Four equal leaves carry the vibrating rail of a screw feeder and tune it. They stand in two packs of two, one pack at each end of the rail's carrier.

- Moving mass: 0.75 kg, driven at 78 Hz. Its resonance must lie just above that, near 82 Hz.
- Throw: up to 0.27 mm each way, square to the leaf. Both ends stay parallel, so the leaf bends in an S.
- Seats: flat faces on a fixed block below and the carrier above; the carrier's is 30 mm wide. Each has two M4 threads 20 mm apart. The two rows are 50.7 mm apart along the leaf.
- Clamping: strips 11 mm high, centred on each row, grip the leaf on both sides.
- Life: 280,000 swings an hour for years, so no fatigue crack may start.
- Dry indoor air, no oil.
- 1,600 leaves a year.

Resonance at 82 Hz with 0.75 kg needs (2π x 82)² x 0.75 = 199,000 N/m, so about 50 N/mm from each leaf.

Between the clamps 50.7 - 11 = 39.7 mm is free to bend. At the carrier's full width of 30 mm, a leaf 0.8 mm thick gives Ebt³/L³ = 206,000 x 30 x 0.8³ / 39.7³ = 50 N/mm. Thickness counts by its cube: 1 mm leaves would nearly double the stiffness and put resonance at about 115 Hz, far from the drive.

At full throw the stress beside the clamps is 3Etδ/L² = 3 x 206,000 x 0.8 x 0.27 / 39.7² = 85 MPa, low enough for hardened spring steel to bend without end.

The leaf is laser-cut from strip that is already hard, so no heat treatment can warp it. Tumbling then rounds the edges, where a crack would start, and it is blackened. The four 4.5 mm holes lie wholly under the clamps, away from the bending. Overall it is 61.7 mm long, flush with the clamps' outer edges.

The part in FreeCAD (millimetres):

```python
"""Leaf spring."""

from math import cos, radians
import FreeCAD as App
import Part
from FreeCAD import Vector

CLEAR = {2: 2.4, 3: 3.4, 4: 4.5, 5: 5.5}  # ISO 273 medium
BASE_Z, BASE_T = 75, 10
DECK = BASE_Z + BASE_T
RAIL_Z = 186
RAIL_H = 22
LEAF_LEAN = 15
LEAF_W = 30
LEAF_T = 0.8
LEAF_HOLES = 20
CLAMP_H = 11
JACK_GAP = 5
MASS_SEAT = 18
MASS_Z = DECK + JACK_GAP
CARRIER_H = 14
CARRIER_Z = RAIL_Z - RAIL_H - CARRIER_H
LEAF_RISE = CARRIER_Z + CARRIER_H / 2 - MASS_Z - MASS_SEAT
LEAF_SPAN = LEAF_RISE / cos(radians(LEAF_LEAN))

length = LEAF_SPAN + CLAMP_H
leaf = Part.makeBox(LEAF_W, length, LEAF_T, Vector(-LEAF_W / 2, -length / 2, 0))
leaf = leaf.makeFillet(1, [e for e in leaf.Edges if e.BoundBox.ZLength > LEAF_T / 2])

holes = [
    Part.makeCylinder(CLEAR[4] / 2, LEAF_T + 2, Vector(x, y, -1))
    for x in (-LEAF_HOLES / 2, LEAF_HOLES / 2)
    for y in (-LEAF_SPAN / 2, LEAF_SPAN / 2)
]
leaf = leaf.cut(holes)

result = leaf
Part.show(result)
```
